Design the housing that closes over the fins of a processor cold plate and takes its clamp load. Origin: centre of your underside, x along the fins.

- Aluminium fin base: 85.9 × 69.9 mm, corner radius 6.45, 4.5 mm thick, standing 0.5 mm below z = 0. Two fin banks, 68.5 × 27.9 mm overall, centred on y = ±15.75, rise 3.95 mm above its rim.
- Two aluminium elbows enter from above at (0, ±14): spigots 7.9 mm square, corner radius 2.7, 3.5 mm long, under 10 mm round necks.
- Sprung screws press down 100 N each at (−51, ±23) and (53, ±32.5): 5.2 mm holes, seats at z = 4.5, metal 3.5 mm thick, 12 mm clear across above and below.

Glycol enters one bank at mid-length, runs to both ends and returns through the other. Pressure is 10 bar; nothing yields at 30. Room: 130 × 90 × 18 mm. We need 1,000 a year.

Both neighbours are aluminium and the room must hold 30 bar, so I braze all three together. The body is 6061, milled from plate in two set-ups, then quenched from the braze and aged to yield at 170 MPa.

The recess is 86 × 70 mm and 4 mm deep, which leaves a 0.05 mm braze gap round the base. Above it, a 79 × 60 × 4 mm pocket clears the fin tips by 0.05 mm, so the rim seats first. It leaves a ledge 3.5 mm wide at the ends and 5 mm at the sides.

A 3 × 68 mm rib separates the banks and ties the base at its middle. Beyond it, 5.5 mm at each end lets the coolant turn. Slots 9 mm wide and 2.5 mm high spread the flow across each bank from its port.

The corners are cut down to ears, with tabs level with the body's top between them. Along its tab alone, a right ear sees 100 × 6.5 / (13 × 3.5² / 6) ≈ 24.5 MPa.

The model, in CadQuery:

```python
"""Body."""

import cadquery as cq

LENGTH, WIDTH, HEIGHT = 118, 80, 14
EAR_TOP = 4.5
RECESS_R = 3
RELIEF = 1  # step under the right end, and spot faces under the left holes
SPOT_FACE_D = 12  # all four ears bear at one height
CORNER, EDGE = 0.5, 0.4  # chamfers of the upright corners and of the level edges
RUN_OUT = 3.3  # the ears' chamfers end so far from the walls
VEE = 1  # depth of the chamfer mill's point
SOCKET_X, SCREW_SPAN, LEFT_PAIR, RIGHT_PAIR = 1, 104, 46, 65
HOLE_D, HOLE_MOUTH = 5.2, 5.8
DECK_L, LEFT_TAB, RIGHT_TAB = 90, 33, 52  # the full height between the recesses
LEFT_WALL, RIGHT_WALL = SOCKET_X - DECK_L / 2, SOCKET_X + DECK_L / 2
HOLES = [(SOCKET_X + end * SCREW_SPAN / 2, side * pair / 2)
         for end, pair in ((-1, LEFT_PAIR), (1, RIGHT_PAIR)) for side in (-1, 1)]
RECESSES = [(x, side * tab / 2, end, side)  # inner corner, and the ways in which it opens
            for end, x, tab in ((-1, LEFT_WALL, LEFT_TAB), (1, RIGHT_WALL, RIGHT_TAB)) for side in (-1, 1)]
PORT_Y = 14
PORTS = [(0, -PORT_Y), (0, PORT_Y)]
FLOOR, PROUD = 4.5, 0.5  # the contact face stands proud of the body
SEAT_L, SEAT_W, SEAT_R, SEAT_MOUTH = 86, 70, 6.5, 0.3  # recess for the fin base, and its lead-in
ROOM_W, ROOM_H = 60, 4  # no higher than the seat is deep, so that the rim guides the fins in
FIN_L = 68
RIB_W = 3
CHAMBER_W = 5.5  # turning chamber at each end of the fins, level with their tips so that it traps no air
HEADER_W, HEADER_H = 9, 2.5  # slots over the fins
PORT = 8  # square with round corners, which keys the elbow's direction
LEAD_IN = 0.2  # chamfers of the ports' mouths
ROOM_L, ROOM_R = FIN_L + 2 * CHAMBER_W, CHAMBER_W / 2
LEDGE = FLOOR - PROUD
ROOF = LEDGE + ROOM_H
HEADER_L = (ROOM_W - RIB_W) / 2
HEADERS = [(0, side * (RIB_W + HEADER_L) / 2) for side in (-1, 1)]
SPIGOT_L = HEIGHT - ROOF - HEADER_H


def ear_chamfer(x, y, end, side):
    """Bottom of the vee that breaks one ear's two free edges: start, corner, finish."""
    out_x, out_y = end * (LENGTH / 2 + VEE - EDGE), side * (WIDTH / 2 + VEE - EDGE)
    return [(x + end * RUN_OUT, out_y), (out_x, out_y), (out_x, y + side * RUN_OUT)]


def relief_chamfer():
    """The same under the right end, round its three free edges."""
    near, far = (ear_chamfer(*recess)[:2] for recess in RECESSES[2:])
    return near + far[::-1]


def rounded_block(length, width, radius, z, height, points=((0, 0),)):
    """Blocks with round upright corners, standing on the level z."""
    return (
        cq.Workplane("XY", origin=(0, 0, z))
        .pushPoints(list(points))
        .box(length, width, height, centered=(True, True, False))
        .edges("|Z")
        .fillet(radius)
    )


# Ears and deck
plan = (
    cq.Workplane("XY")
    .box(LENGTH, WIDTH, EAR_TOP, centered=(True, True, False))
    .edges("|Z")
    .chamfer(CORNER)
)
recess_centres = [(x + end * LENGTH / 2, y + side * WIDTH / 2) for x, y, end, side in RECESSES]
deck = (
    cq.Workplane("XY", origin=(0, 0, EAR_TOP))
    .box(LENGTH, WIDTH, HEIGHT - EAR_TOP, centered=(True, True, False))
    .cut(rounded_block(LENGTH, WIDTH, RECESS_R, EAR_TOP, HEIGHT - EAR_TOP, recess_centres))
    .edges("|Z")
    .filter(lambda e: abs(e.Center().x) > LENGTH / 2 - CORNER or abs(e.Center().y) > WIDTH / 2 - CORNER)
    .chamfer(CORNER)
)
body = plan.union(deck).faces(">Z").edges().chamfer(EDGE)
relief = cq.Workplane("XY", origin=(RIGHT_WALL, 0, 0)).box(
    LENGTH / 2 - RIGHT_WALL, WIDTH, RELIEF, centered=(False, True, False)
)
body = body.cut(relief).faces("<Z").edges().chamfer(EDGE)

vees = [(ear_chamfer(*recess), EAR_TOP, -EDGE) for recess in RECESSES] + [(relief_chamfer(), RELIEF, EDGE)]
for path, z, depth in vees:
    for start, finish in zip(path, path[1:]):
        a, b = cq.Vector(*start, z), cq.Vector(*finish, z)
        leg = (
            cq.Workplane(cq.Plane((a + b) * 0.5, b - a, cq.Vector(0, 0, 1)))
            .slot2D((b - a).Length + 2 * VEE, 2 * VEE)
            .extrude(depth, taper=45)
        )
        body = body.cut(leg)

body = (
    body.copyWorkplane(cq.Workplane("XY", origin=(0, 0, EAR_TOP)))
    .pushPoints(HOLES)
    .cskHole(HOLE_D, HOLE_MOUTH, 90)
)
body = body.cut(cq.Workplane("XY").pushPoints(HOLES[:2]).circle(SPOT_FACE_D / 2).extrude(RELIEF))

# Seat of the fin base, fin pocket with its rib and chambers, headers and ports
body = (
    body.cut(rounded_block(SEAT_L, SEAT_W, SEAT_R, 0, LEDGE))
    .edges(cq.selectors.BoxSelector(
        (-SEAT_L / 2 - 0.5, -SEAT_W / 2 - 0.5, -0.1),
        (SEAT_L / 2 + 0.5, SEAT_W / 2 + 0.5, 0.1),
        boundingbox=True,
    ))
    .chamfer(SEAT_MOUTH)
)
rib = cq.Workplane("XY", origin=(0, 0, LEDGE)).slot2D(FIN_L, RIB_W).extrude(ROOM_H)
body = body.cut(rounded_block(ROOM_L, ROOM_W, ROOM_R, LEDGE, ROOM_H).cut(rib))
body = body.cut(rounded_block(HEADER_W, HEADER_L, ROOM_R, ROOF, HEADER_H, HEADERS))
body = (
    body.cut(rounded_block(PORT, PORT, ROOM_R, HEIGHT - SPIGOT_L, SPIGOT_L, PORTS))
    .edges(cq.selectors.BoxSelector(
        (-PORT / 2 - 0.5, -PORT_Y - PORT / 2 - 0.5, HEIGHT - 0.1),
        (PORT / 2 + 0.5, PORT_Y + PORT / 2 + 0.5, HEIGHT + 0.1),
        boundingbox=True,
    ))
    .chamfer(LEAD_IN)
)

result = body
```
